The body of a hand-closed specimen grip. Measure x back from its mouth, y from the line of pull, z sideways, in mm.

- Back face at x 109. A 15.94 pin enters it by 24, held by an 8 mm cross pin at x 95, along z.
- Two jaws, 50 wide, 34 long and 6 thick, lie above and below the line. Their backs are at y ±6.5 when closed on a specimen; the upper one lifts by 11.8.
- Each jaw has two 6.85 posts at x 13, z ±15.5, reaching y ±28.5. They carry the pull into the body. Return springs, 9 across, sit round them and bear at y ±27.
- M14 screws at x 13 press on both jaws: the upper one clamps at every test, the lower one sets the height.
- Specimen tails reach x 64.
- Pull 2 kN; clamping force up to 7 kN.
- Users fix gauges to the sides with M6 screws.
- 40 a year.

The jaws load the body like a C-clamp, so it is a C, profiled from 45 mm 6061 plate. 

The throat is 38 high, which lets the upper jaw lift, and 65 deep for the specimen's tail. Its round end spreads the stress. The arms are 27 high. Near the throat's end 7 kN acts at 42 mm on a section 29 high: about 46 MPa, and little more in the drilled back.

The pull goes through reamed 7 mm holes. They are 8 mm long, from the throat to the spring seats, below 9.5 mm pockets sunk 19 from top and bottom.

The clamp screw turns at every test and would wear an aluminium thread, so the upper hole is 16.6 mm for a steel wire insert. The lower screw is seldom moved and runs in the body itself.

The back has a 16 mm socket, 25 deep, with the cross hole 14 from the face. M6 holes in both sides take gauges.

CAD program (CadQuery, mm):

```python
"""Grip body."""

import math
import cadquery as cq

CORE = {2.5: 2.05, 4: 3.3, 5: 4.2, 6: 5, 8: 6.8, 12: 10.2, 14: 12, 16: 14}  # tap drills
POINT = 140  # drill point
LEAD_IN = 0.5
GRIP_L = 109
GRIP_W = 45
GRIP_H = 92
GRIP_BACK = 28
GRIP_SLOPE = 27
GRIP_EDGE = 2
THROAT, THROAT_L, GRIP_SOCKET, GRIP_SOCKET_L, PIN, PIN_Z = 38, 65, 16, 25, 8, 14  # PIN_Z: from the grip's back
CLAMP_Z = 13
CLAMP_D = 14
INSERT_D = 16.6
GUIDE_X = 15.5
GUIDE_POCKET = 9.5
GUIDE_SINK = 19
GUIDE_HOLE = 7
SIDE_HOLES, SIDE_HOLE_Y, SIDE_THREAD = (31, 72), 37, 12
POSTS = [(0, -GUIDE_X), (0, GUIDE_X)]


def drilled(d, depth, mouth):
    """A blind hole that ends in the drill's point, from x = 0 towards -x."""
    tip = depth + d / 2 / math.tan(math.radians(POINT / 2))
    return (
        cq.Workplane("XY")
        .polyline([(0, 0), (0, d / 2 + mouth), (-mouth, d / 2), (-depth, d / 2), (-tip, 0)])
        .close()
        .revolve(360, (0, 0, 0), (1, 0, 0))
    )


def grip_blank():
    """Seen from the side: x from the mouth to the back, y up."""
    half = [(0, GRIP_H / 2 - GRIP_EDGE), (GRIP_EDGE, GRIP_H / 2), (GRIP_L - GRIP_SLOPE, GRIP_H / 2), (GRIP_L, GRIP_BACK / 2)]
    outline = [(x, -y) for x, y in half] + half[::-1]
    throat = cq.Workplane("XY").slot2D(2 * THROAT_L, THROAT).extrude(GRIP_W / 2, both=True)
    return cq.Workplane("XY").polyline(outline).close().extrude(GRIP_W / 2, both=True).cut(throat)


GRIP_SIDE_HOLES = [(x, y) for x in SIDE_HOLES for y in (-SIDE_HOLE_Y, SIDE_HOLE_Y)]

grip = (
    grip_blank()
    # M6 for a specimen gauge
    .copyWorkplane(cq.Workplane("XY", origin=(0, 0, GRIP_W / 2)))
    .pushPoints(GRIP_SIDE_HOLES)
    .cboreHole(CORE[6], 6, SIDE_THREAD)
    .pushPoints([(GRIP_L - PIN_Z, 0)])
    .hole(PIN)
    .copyWorkplane(cq.Workplane("XY", origin=(0, 0, -GRIP_W / 2)))
    .pushPoints(GRIP_SIDE_HOLES)
    .circle(3)
    .cutBlind(SIDE_THREAD)
)

# 16 mm socket with an 8 mm cross pin, as on common test grips
grip = grip.cut(drilled(GRIP_SOCKET, GRIP_SOCKET_L, LEAD_IN).translate((GRIP_L, 0, 0)))

for side, thread_d in ((1, INSERT_D), (-1, CLAMP_D)):  # the clamp screw's insert above, the anvil screw below
    face = cq.Plane(origin=(CLAMP_Z, side * GRIP_H / 2, 0), xDir=(1, 0, 0), normal=(0, side, 0))
    grip = (
        grip.copyWorkplane(cq.Workplane(face))
        .pushPoints([(0, 0)])
        .hole(thread_d, GRIP_H / 2)
        .pushPoints(POSTS)
        .cboreHole(GUIDE_HOLE, GUIDE_POCKET, GUIDE_SINK, depth=GRIP_H / 2)
    )

result = grip
```
